A thyristor's gate pulse needs its own way back from the chip's auxiliary cathode to a control tab. Please design that conductor. It lies on an alumina plate 65.4 x 17.4 mm, under silicone gel, and carries pulses of up to 150 mA.

From the plate's centre, x along it:
- A 0.4 mm aluminium wire is bonded to it at (16.4, 4.1). The wire's foot is 1 mm long, along x, and the bonding tool needs firm, flat metal round it.
- The tab's foot covers x 24.15 to 26.95 and y 0.3 to 2.5.

Three neighbours limit it. The gate track of the same chip starts at y 5.5, or at y 4.4 beyond x 28.05, and differs by only a few volts. The chip's anode island reaches x 14.3, and below y 2.3 it reaches x 21.8. Another cathode's copper, in line with the tab, ends at y -2.2. These last two can differ from it by 1200 V.

Quantity: 200,000 a year, one per module.

The wire bond sets the width of this track, not the current. It is blanked from 0.3 mm oxygen-free copper foil and bonded to the ceramic.

The strip is 1.8 mm wide, which leaves 0.7 mm of copper on each side of the 0.4 mm wire for the bonding tool. Its section of 0.54 mm² carries 0.15/0.54 = 0.3 A/mm², so heating plays no part.

At the far end it turns into a pad 3.4 mm wide that reaches down to y 0. The pad extends 0.3 mm past the tab's foot on three sides, so solder can form a fillet there.

The gaps follow the voltage. Towards the gate track 0.5 mm is enough for a few volts. Towards the anode island it is 0.9 mm, both at the end of the strip and along its lower edge, which gives 1200/0.9 = 1.3 kV/mm under gel. The other cathode's copper is 2.2 mm from the pad.

CAD program (build123d, mm):

```python
"""Short cathode track."""

from math import radians, tan
from build123d import *

DRAFT, PLAY = 0.5, 0.2
BODY_L = 69.2
RIM_Z, RIM_T = 24, 0.9
SKIRT_Z = 0.2
LEAN = (RIM_Z - SKIRT_Z) * tan(radians(DRAFT))
RIM_X = BODY_L / 2 - LEAN
COVER_END = 26.2
LIP_X = RIM_X - RIM_T - PLAY
CERAMIC_W = 17.4
FOIL_T = 0.3
FOIL_R = 0.2
GAP, LAND = 0.9, 0.3  # bare ceramic round each island, and copper round what is soldered on
BOND_LAND = 1.8
FOIL_Y = CERAMIC_W / 2 - GAP
CHIP = 12
CHIP_X = (-18, 8)
SENSE_AT = 2.6
CHIP_Y = FOIL_Y - LAND - CHIP / 2
BEND_R = 0.8
TAB_W = 2.8
TAB_T = 0.8
TAB_X = (COVER_END + LIP_X) / 2  # middle of the tab's blade; its foot lies TAB_SHIFT aside
CATHODE_TAB_Y = 2.5
TAB_HEEL, TAB_SHIFT = 3.4, -4.2  # S-shaped foot; those of the cathode tabs stand aside
SEAT = CHIP / 2 + LAND
TRACK_FROM = CHIP_X[1] + SEAT + GAP
SENSE_Y = (CHIP_Y + SENSE_AT - BOND_LAND / 2, CHIP_Y + SENSE_AT + BOND_LAND / 2)
GATE_PAD = (TAB_X - TAB_W / 2 - LAND, TAB_X + TAB_W / 2 + LAND)
CATHODE_PAD = (GATE_PAD[0] + TAB_SHIFT, GATE_PAD[1] + TAB_SHIFT)
PAD_L = TAB_HEEL - BEND_R - TAB_T / 2 + LAND
SHORT_CATHODE_TRACK = [(TRACK_FROM, CATHODE_PAD[1], *SENSE_Y), (*CATHODE_PAD, CATHODE_TAB_Y - PAD_L, SENSE_Y[1])]


def patch(x0, x1, y0, y1, z=0):
    """A level rectangle, by its edges."""
    return Face.make_rect(x1 - x0, y1 - y0, Plane(((x0 + x1) / 2, (y0 + y1) / 2, z), x_dir=(1, 0, 0)))


patches = SHORT_CATHODE_TRACK

with BuildPart() as copper:
    with BuildSketch() as plan:
        add([patch(*edges) for edges in patches])
        fillet(plan.vertices(), FOIL_R)
    extrude(amount=FOIL_T)

result = copper.part
```
